- Watertight housing for the mitre gears in a robot fish's stern.
- Datum: upright tail axis at x = 0, x forward, z = 0 midway between its bearings. The pinion's axis runs forward at z = -2.
- Tail bearings 22 mm outside, at z = 17 to 23 and -17 to -23. The lower one needs a stop; the upper one is placed by the shaft and a shim.
- Seal carriers close both ends at z = ±28: 22 mm spigots with O-rings, 34 mm flanges, four M2.5 screws on a 13.75 mm radius at 55, 135, 225 and 305°. A lug on each carrier stops the tail's swing, and must face forward.
- Pinion housing: 35 mm spigot with O-ring, from x = 17.5 to a joint at 30; four M4 screws at y = ±26, z = -10 and 6. The joint's faces are bare metal: through them the zinc anode on the fish's keel protects this housing.
- Gears 32.1 mm across and 9 mm high. The tail's gear goes in before its shaft.
- Skin: 19 mm radius behind the axis, 17.5 mm above z = 18.
- Tooth force 620 N peak; 3 bar outside, fresh and sea water.
- 20 a year.

The gears only mesh if the two axes cross truly, so I mill one block of 6061 and leave no joint between the bearing seats. Both seats, 22.01 mm, are bored true to one 20 mm through hole. That hole leaves a 1 mm shoulder above the lower bearing, and the upper seat has none.

The gear is wider than either seat, so it can't come in from the ends. It enters edgewise from the front through a slot 33.2 mm wide and 12 mm high, then rises into a round room of 33.2 mm that a T-slot cutter opens.

The skin leaves little room outside. The wall is 1.9 mm behind the gear and 2 mm beside the pinion's 35 mm bore. Under 3 bar that carries only 0.3 x 18.5 / 1.9 = 3 MPa. The top is reduced to a 34 mm boss that passes the skin. A 6 mm flange in front takes the four M4 screws, and the bores have 0.5 mm lead-ins for the O-rings. The outside is anodised, all but the front face, which is masked and stays bare for the anode.

The part in CadQuery (millimetres):

```python
"""Gear housing."""

import math
import cadquery as cq

DRIVE_Z = -2  # the axis of motor and pressure tube
GEAR_BACK = 19
TAIL_BEARING = (10, 22, 6)  # 6900, clearance C3: bore, outside, width
SEAT_OVER = 0.01  # inner rings are pressed on m5 seats, up to a shoulder; outer rings slide into H7 bores
BEARING_SEAT_D = TAIL_BEARING[1] + SEAT_OVER
BOX_R, BOX_SIDE, BOX_Z, BOX_FRONT, BOX_FLANGE_T, BOX_FLANGE_W, BOX_BLEND = 18.5, (8, 19.5), 28, 30, 6, 61, 3.1
BOX_TOP_R, BOX_STEP_Z = 17, 17.5  # the round boss that stands out of the stern cover
BOX_ROOM_D, BOX_ROOM_Z, BOX_SLOT_H = 33.2, (-8, 15.5), 12  # the tail's gear comes in edgewise through the slot
BOX_BORE_D, BOX_BORE_DEPTH, BOX_THROAT_D, BOX_SHOULDER_D = 35, 17.7, 29, 20  # the lower bearing stops on the shoulder
BEARING_Z = DRIVE_Z + GEAR_BACK  # inner faces of the tail shaft's bearings
CARRIER_SCREW_R = 13.75
CARRIER_SCREW_ANGLES = (55, 135, 225, 305)  # uneven, so that the stop's lug can only face forward
TIE_SCREWS = [(y, z) for y in (-26, 26) for z in (-8, 8)]
PITCH = {2.5: 0.45, 3: 0.5, 4: 0.7, 5: 0.8, 6: 1, 8: 1.25, 10: 1.5}
CLEAR = {2.5: 2.9, 3: 3.4, 4: 4.5}


def hole(plane, d, depth, points=((0, 0),)):
    """The tool for a hole down from each of the points on the plane."""
    return cq.Workplane(plane).pushPoints(points).circle(d / 2).extrude(-depth)


def tapped(plane, d, depth, points):
    """A blind thread, drilled two pitches deeper."""
    return hole(plane, d, depth, points).union(hole(plane, d - PITCH[d], depth + 2 * PITCH[d], points))


def lead_in(plane, d):
    """The cone at the mouth of a bore."""
    return cq.Workplane(obj=cq.Solid.makeCone(d / 2 + MOUTH, d / 2, MOUTH, plane.origin, plane.zDir * -1))


FAR = 300
CARRIER_SCREWS = [
    (CARRIER_SCREW_R * math.cos(a), CARRIER_SCREW_R * math.sin(a)) for a in map(math.radians, CARRIER_SCREW_ANGLES)
]
CARRIER_THREAD = 6.5
BOX_FACE = cq.Plane((BOX_FRONT, 0, DRIVE_Z), (0, 1, 0), (1, 0, 0))
MOUTH = 0.5  # lead-in of the housing's bores
BOX_SEATS = (BOX_Z - BOX_ROOM_Z[1], BOX_Z - BEARING_Z)  # depths of the upper and the lower bearing's bore


def box_body():
    """Round behind, and widening along its tangents to the flat sides."""
    x, y = BOX_SIDE
    angle = math.atan2(y, x) + math.acos(BOX_R / math.hypot(x, y))
    u, v = BOX_R * math.cos(angle), BOX_R * math.sin(angle)
    flange_back = BOX_FRONT - BOX_FLANGE_T
    flange = (
        cq.Workplane("XY")
        .center(BOX_FRONT - BOX_FLANGE_T / 2, 0)
        .rect(BOX_FLANGE_T, BOX_FLANGE_W)
        .extrude(BOX_Z, both=True)
    )
    return (
        cq.Workplane("XY")
        .moveTo(u, -v)
        .lineTo(x, -y)
        .lineTo(BOX_FRONT, -y)
        .lineTo(BOX_FRONT, y)
        .lineTo(x, y)
        .lineTo(u, v)
        .threePointArc((-BOX_R, 0), (u, -v))
        .close()
        .extrude(BOX_Z, both=True)
        .union(flange)
        .edges("|Z")
        .edges(cq.selectors.BoxSelector((flange_back - 0.1, -y - 1, -1), (flange_back + 0.1, y + 1, 1)))
        .fillet(BOX_BLEND)
    )


p = box_body()
p = p.cut(
    cq.Workplane("XY", origin=(0, 0, BOX_STEP_Z)).circle(FAR).circle(BOX_TOP_R).extrude(BOX_Z - BOX_STEP_Z)
)

for side, seat in zip((1, -1), BOX_SEATS):
    end = cq.Plane((0, 0, side * BOX_Z), (1, 0, 0), (0, 0, side))
    p = (
        p.cut(hole(end, BOX_SHOULDER_D, BOX_Z))
        .cut(hole(end, BEARING_SEAT_D, seat))
        .cut(lead_in(end, BEARING_SEAT_D))
        .cut(tapped(end, 2.5, CARRIER_THREAD, CARRIER_SCREWS))
    )

room_top = cq.Plane((0, 0, BOX_ROOM_Z[1]), (1, 0, 0), (0, 0, 1))
p = p.cut(hole(room_top, BOX_ROOM_D, BOX_ROOM_Z[1] - BOX_ROOM_Z[0]))
p = p.cut(cq.Workplane(BOX_FACE).slot2D(BOX_ROOM_D, BOX_SLOT_H).extrude(-BOX_FRONT))
p = (
    p.cut(hole(BOX_FACE, BOX_THROAT_D, BOX_FRONT))
    .cut(hole(BOX_FACE, BOX_BORE_D, BOX_BORE_DEPTH))
    .cut(lead_in(BOX_FACE, BOX_BORE_D))
    .cut(hole(BOX_FACE, CLEAR[4], BOX_FLANGE_T, TIE_SCREWS))
)

result = p
```
